A robot looks for stair edges with small distance sensors that aim at the floor well ahead of it. This part holds one sensor above the deck.

With the datum on the deck under the sensor's middle, y along the beam and x to the side:
- The sensor measures 22 mm along its beam, 12 mm high and 14 mm wide. Its middle is 56.5 mm up and its beam dips by 18°. Two cross holes for M3 screws lie 12 mm apart along the beam.
- The deck has M3 threads at x = -4, y = ±6 mm.
- A cover is lowered over the part before the sensor is fitted. Its opening, 37 mm up, spans x = -4 to 10 and y = ±13 mm.
- The floor is 242.5 mm below the sensor, so aim matters more than strength.
- Two per robot, 2,000 robots a year.

Aim decides this part. At 18° the spot falls 746 mm ahead; one degree less moves it 47 mm farther. So the angle is cut into the sheet and not left to a bend or an adjustment: the two sensor holes lie on a line that dips by 18°.

The part is a simple angle of 2 mm S235, laser-cut, bent once and powder coated. The upright stands beside the sensor, 7 mm from its middle, and rises to 64.5 mm. It is 24 mm wide, so it passes the cover's opening with 1 mm at each edge.

The foot turns back under the sensor and is 20 mm long. Its two 3.4 mm holes are reached from above while the sensor is still off. The sensor holes are tapped M3 in the sheet, so the screws go through the sensor and need no nuts behind the upright.

The part in build123d (millimetres):

```python
"""Drop sensor bracket. Heights count from the floor: the deck's top, the brief's datum, lies at z = 186."""

from build123d import *

UP = (0, 0, 1)
RIGHT = (1, 0, 0)
SIDES = (-1, 1)  # left and right, or front and rear
PLATE_T = 4
SHEET_T = 2
SHEET_BEND = 2
BASE_Z, DECK_Z, FLOOR_Z, ROOF_Z = 30, 182, 254, 862  # undersides of the four plates
BASE_TOP, DECK_TOP, FLOOR_TOP, ROOF_TOP = (z + PLATE_T for z in (BASE_Z, DECK_Z, FLOOR_Z, ROOF_Z))
DROP_Z = 242.5
DROP_DIP = 18
DROP, DROP_PITCH, DROP_BRACKET, DROP_FOOT_X = (22, 12, 14), 12, (24, 20), -4
CLEAR = {3: 3.4, 4: 4.5, 5: 5.5, 6: 6.6, 8: 9}


def grid(centre, dx, dy):
    """The corners of a dx by dy pattern; two points if one pitch is 0."""
    return sorted({(centre[0] + i * dx / 2, centre[1] + j * dy / 2) for i in SIDES for j in SIDES})


def both(x, y):
    return [(-x, y), (x, y)]


def aim(x, y, z, way):
    """A place whose z axis points along way."""
    return Plane((x, y, z), x_dir=(0, 1, 0) if way[0] else (1, 0, 0), z_dir=way).location


DROP_SEAT = aim(0, 0, DROP_Z, RIGHT) * Rot(Z=-DROP_DIP)


def folded(points, t=SHEET_T, r=SHEET_BEND):
    """The section of a bent sheet: one face runs through the points, the metal lies to its left."""
    line = [Vector(p) for p in points]
    ways = [(b - a).normalized() for a, b in zip(line, line[1:])]
    lefts = [Vector(), *(Vector(UP).cross(w) * t for w in ways), Vector()]
    back = [p + (a + b) / (1 + a.dot(b) / t ** 2) for p, a, b in zip(line, lefts, lefts[1:])]
    section = Face(Wire.make_polygon(line + back[::-1]))
    for k in range(1, len(line) - 1):
        inner, outer = (back[k], line[k]) if ways[k - 1].cross(ways[k]).Z > 0 else (line[k], back[k])
        for corner, radius in ((inner, r), (outer, r + t)):
            section = section.fillet_2d(radius, [section.vertices().sort_by_distance(corner)[0]])
    return section


def holes(*groups):
    """A sketch of round holes, from pairs of a diameter and its places."""
    with BuildSketch() as pattern:
        for d, places in groups:
            with Locations(*places):
                Circle(d / 2)
    return pattern.sketch


hand = 1

(wide, foot), back = DROP_BRACKET, DROP[2] / 2 + SHEET_T
with BuildPart() as bracket:
    extrude(Plane.XZ * folded([(back - foot, DECK_TOP), (back, DECK_TOP), (back, DROP_Z + 8)]), amount=wide / 2, both=True)
    fillet(bracket.edges().filter_by(Axis.X).group_by(Axis.Z)[-1], 3)
    extrude(holes((CLEAR[3], grid((DROP_FOOT_X, 0), 0, DROP_PITCH))), amount=DECK_TOP + SHEET_T, mode=Mode.SUBTRACT)
    extrude(DROP_SEAT * holes((3, both(DROP_PITCH / 2, 0))), amount=back, mode=Mode.SUBTRACT)
    if hand < 0:
        mirror(about=Plane.YZ, mode=Mode.REPLACE)

result = bracket.part
```
